The hand cranks a milling stand's 63.5 mm handwheel by this knob, which must spin freely on a fixed steel shaft 27 mm from the wheel's centre. From the wheel's top, the shaft is 6.6 mm across up to 12.9 mm, then has a head 8.6 mm across and 2 mm thick that keeps the knob on; the shaft is put in through the knob from above and riveted below the wheel while a pin holds its head down. A plug, 11.9 mm across and 2.5 mm thick, is cemented in afterwards to close the top. Cranking takes up to 15 N, hands are oily, and 1,000 are wanted a year.

I mould it in ABS: at 1,000 a year a small single tool pays, and the shape can be kept simple. Outside, it widens all the way from a 9.4 mm foot to 15.5 mm at the top, 29 mm up. Inside, it widens from the bore to the plug's seat. So one cavity and one core draw it with no undercut, and it is parted and gated at the rim.

The bore is 6.8 mm at the foot, 0.2 mm over the shaft, and opens slightly for draft. At 12.5 mm a ledge lies under the shaft's head. That leaves 0.4 mm of end play, so the knob spins without rubbing hard on the wheel.

Above the ledge the hollow opens to over 10 mm, which lets the shaft's head and the riveting pin through. It also keeps the walls between 1.3 and 2.8 mm, thin enough to cool without deep sink marks. The plug's seat is 12 mm across and 2.5 mm deep, so the plug ends flush.

The part in OpenSCAD (millimetres):

```openscad
// Knob.

$fn = 96;

DRAFT = 1;
KNOB_D = 15.5;
KNOB_H = 29;
KNOB_FOOT_D = 9.4;
KNOB_WAIST_D = 10.5;
KNOB_WAIST_Z = 8;
KNOB_BELLY_Z = 18.5;
KNOB_BORE = 6.8;
KNOB_SEAT_D = 9.2;
KNOB_SEAT_Z = 12.5;
KNOB_ROOM_D = 10.6;
PLUG_SEAT_D = 12;
PLUG_T = 2.5;

lean = 2 * tan(DRAFT);
ledge = KNOB_H - PLUG_T;

// A solid of revolution from [diameter, z] corners.
module turned(profile) {
    rotate_extrude()
        polygon([for (p = profile) [p[0] / 2, p[1]]]);
}

turned([
    [KNOB_BORE, 0],
    [KNOB_FOOT_D, 0],
    [KNOB_WAIST_D, KNOB_WAIST_Z],
    [KNOB_D - lean * (KNOB_H - KNOB_BELLY_Z), KNOB_BELLY_Z],
    [KNOB_D, KNOB_H],
    [PLUG_SEAT_D, KNOB_H],
    [PLUG_SEAT_D, ledge],
    [KNOB_ROOM_D, ledge],
    [KNOB_ROOM_D - lean * (ledge - KNOB_BELLY_Z), KNOB_BELLY_Z],
    [KNOB_SEAT_D, KNOB_SEAT_Z],
    [KNOB_BORE + lean * KNOB_SEAT_Z / 2, KNOB_SEAT_Z]
]);
```
